This closes the left half of a steel cabinet's front, set inside the frame and just behind its face; 20,000 a year. From the opening's lower left corner, its half is 381.5 mm wide, up to the centreline, and 825 mm high. Gaps should be 3 mm, shared with a matching door.

It turns on 5 mm pins, top and bottom, 13 mm from the left edge and 7.5 mm behind the front. The upper pin is drawn down by a finger from behind, up to 85 mm below the door's top; a 2 mm cross pin is pressed into it from the door's edge at 787 mm height. A handle takes two M4 screws 128 mm apart. A 10 mm magnet, 8.5 mm from the centreline and 12 mm below the opening's top, meets the door's rear 18 mm behind its front. A buffer with a 5 mm stem plugs in at the bottom. Air must pass, but not falling dust.

I fold the door as a shallow tray from 0.8 mm DC01, punched on the turret and powder coated. It is 377 x 819 mm and 18 mm deep, which leaves 3 mm all round.

The long edges turn in again by 12 mm. That stiffens them, hides the cut edge and gives the magnet steel over its full width. At the hinge side the return is cut away for the top 100 mm, so a finger can reach the upper pin.

The pivot holes are 5.5 mm, 10 mm in from the edge. A 4.5 mm hole in the edge lets a punch press in the cross pin. The handle holes are 36.5 mm from the free edge, far from the axis, for a light pull. A 5 mm hole near the foot of the free edge's return takes the buffer.

Four louvres, 145 x 16 mm, stand 5 mm proud near the top. Each is slit along its lower edge only, so dust slides off the hood.

CAD program (CadQuery, mm):

```python
"""Left door. The origin is the middle of its front; x runs to the left, toward the pins, y up and z into the cabinet."""

import cadquery as cq

WIDTH, DEPTH, HEIGHT, LEG_H = 800, 350, 1015, 150
THICK = 0.8
R = 0.8  # inside radius of every fold
GAP = 3  # round the doors
M4_CLEAR = 4.5
RIM, PROUD = 20, 1
SOFFIT = HEIGHT - RIM
SIDE_X = WIDTH / 2 - PROUD
SIDE_Y = DEPTH / 2 - PROUD
POST = 17.5  # square; its front is the stile
OPEN_X = SIDE_X - POST
LIP_Y = SIDE_Y - POST
LEG = 15
RAIL_H = 20
FRAME_Y = LIP_Y + THICK + LEG / 2  # from the cabinet's middle forward to the pins
SILL = LEG_H + RAIL_H
DOOR_W, DOOR_H = OPEN_X - 1.5 * GAP, SOFFIT - SILL - 2 * GAP
DOOR_Y = FRAME_Y + LEG / 2
DOOR_Z = (SILL + SOFFIT) / 2
DOOR_T, DOOR_RETURN, DOOR_WINDOW = 18, 12, 100
LOUVRE_L, LOUVRE_W, LOUVRE_H, LOUVRE_PITCH, LOUVRE_DROP, LOUVRES = 145, 16, 5, 30, 66, 4
LOUVRE_YS = [DOOR_H / 2 - LOUVRE_DROP - n * LOUVRE_PITCH for n in range(LOUVRES)]
HANDLE_IN = 36.5
HANDLE_CENTRES = 128  # standard hole spacing of furniture handles
BUMPER_HOLE = 5
BUMPER_IN = 7
BUMPER_UP = 9
PIN_HOLE = 5.5
PIN_IN = 10
PIVOT_DEPTH = DOOR_Y - FRAME_Y
STROKE = 10
GUIDE_DROP = 40
GUIDE_Z = SOFFIT - GAP - GUIDE_DROP
CROSS_Z = GUIDE_Z + STROKE / 2
UP = (True, True, False)


def louvre():
    # Slit along its lower edge; the turret's tool leaves the hood and its ends flat instead of domed
    ends = (
        cq.Workplane("XZ")
        .polyline([
            (-LOUVRE_L / 2, 0),
            (LOUVRE_L / 2, 0),
            (LOUVRE_L / 2 - LOUVRE_H, -LOUVRE_H),
            (-LOUVRE_L / 2 + LOUVRE_H, -LOUVRE_H),
        ])
        .close()
        .extrude(LOUVRE_W, both=True)
    )
    return (
        cq.Workplane("YZ")
        .polyline([(-LOUVRE_W / 2, 0), (-LOUVRE_W / 2, -LOUVRE_H), (LOUVRE_W / 2, 0)])
        .close()
        .extrude(LOUVRE_L / 2, both=True)
        .intersect(ends)
    )


hand = 1

# Front with its side flanges and returns
side_l = DOOR_H - 2 * (R + THICK)
inside = (
    cq.Workplane("XY", origin=(0, 0, THICK))
    .box(DOOR_W - 2 * THICK, side_l, DOOR_T - 2 * THICK, centered=UP)
    .edges("|Y")
    .fillet(R)
)
leaf = (
    cq.Workplane("XY")
    .box(DOOR_W, side_l, DOOR_T, centered=UP)
    .edges("|Y")
    .fillet(R + THICK)
    .cut(inside)
    .cut(
        cq.Workplane("XY", origin=(0, 0, DOOR_T / 2))
        .box(DOOR_W - 2 * DOOR_RETURN, DOOR_H, DOOR_T, centered=UP)
    )
)

# a finger reaches the upper pin here
leaf = leaf.cut(
    cq.Workplane("XY", origin=(hand * DOOR_W / 2, DOOR_H / 2, DOOR_T - R - THICK))
    .box(3 * DOOR_RETURN, 2 * DOOR_WINDOW, DOOR_T, centered=UP)
)

# Top and bottom flanges
end_l = DOOR_W - 2 * (R + THICK)
between = (
    cq.Workplane("XY", origin=(0, 0, THICK))
    .box(DOOR_W, DOOR_H - 2 * THICK, DOOR_T, centered=UP)
    .edges("|X and <Z")
    .fillet(R)
)
ends = (
    cq.Workplane("XY")
    .box(end_l, DOOR_H, DOOR_T, centered=UP)
    .edges("|X and <Z")
    .fillet(R + THICK)
    .cut(between)
)
leaf = leaf.union(ends)

hood = louvre()
for y in LOUVRE_YS:
    leaf = leaf.union(hood.translate((0, y, 0))).cut(hood.translate((0, y, THICK)))

pin_holes = (
    cq.Workplane("XZ")
    .center(hand * (DOOR_W / 2 - PIN_IN), PIVOT_DEPTH)
    .circle(PIN_HOLE / 2)
    .extrude(DOOR_H / 2, both=True)
)
# a punch presses the cross pin in, or on and out, from the door's edge
cross_hole = (
    cq.Workplane("YZ", origin=(hand * DOOR_W / 2, 0, 0))
    .center(CROSS_Z - DOOR_Z, PIVOT_DEPTH)
    .circle(M4_CLEAR / 2)
    .extrude(-hand * THICK)
)
handle_holes = (
    cq.Workplane("XY")
    .pushPoints([(hand * (HANDLE_IN - DOOR_W / 2), y) for y in (-HANDLE_CENTRES / 2, HANDLE_CENTRES / 2)])
    .circle(M4_CLEAR / 2)
    .extrude(DOOR_T, both=True)
)
bumper_hole = (
    cq.Workplane("XY", origin=(0, 0, DOOR_T))
    .center(hand * (BUMPER_IN - DOOR_W / 2), BUMPER_UP - DOOR_H / 2)
    .circle(BUMPER_HOLE / 2)
    .extrude(-THICK)
)

result = leaf.cut(pin_holes).cut(cross_hole).cut(handle_holes).cut(bumper_hole)
```
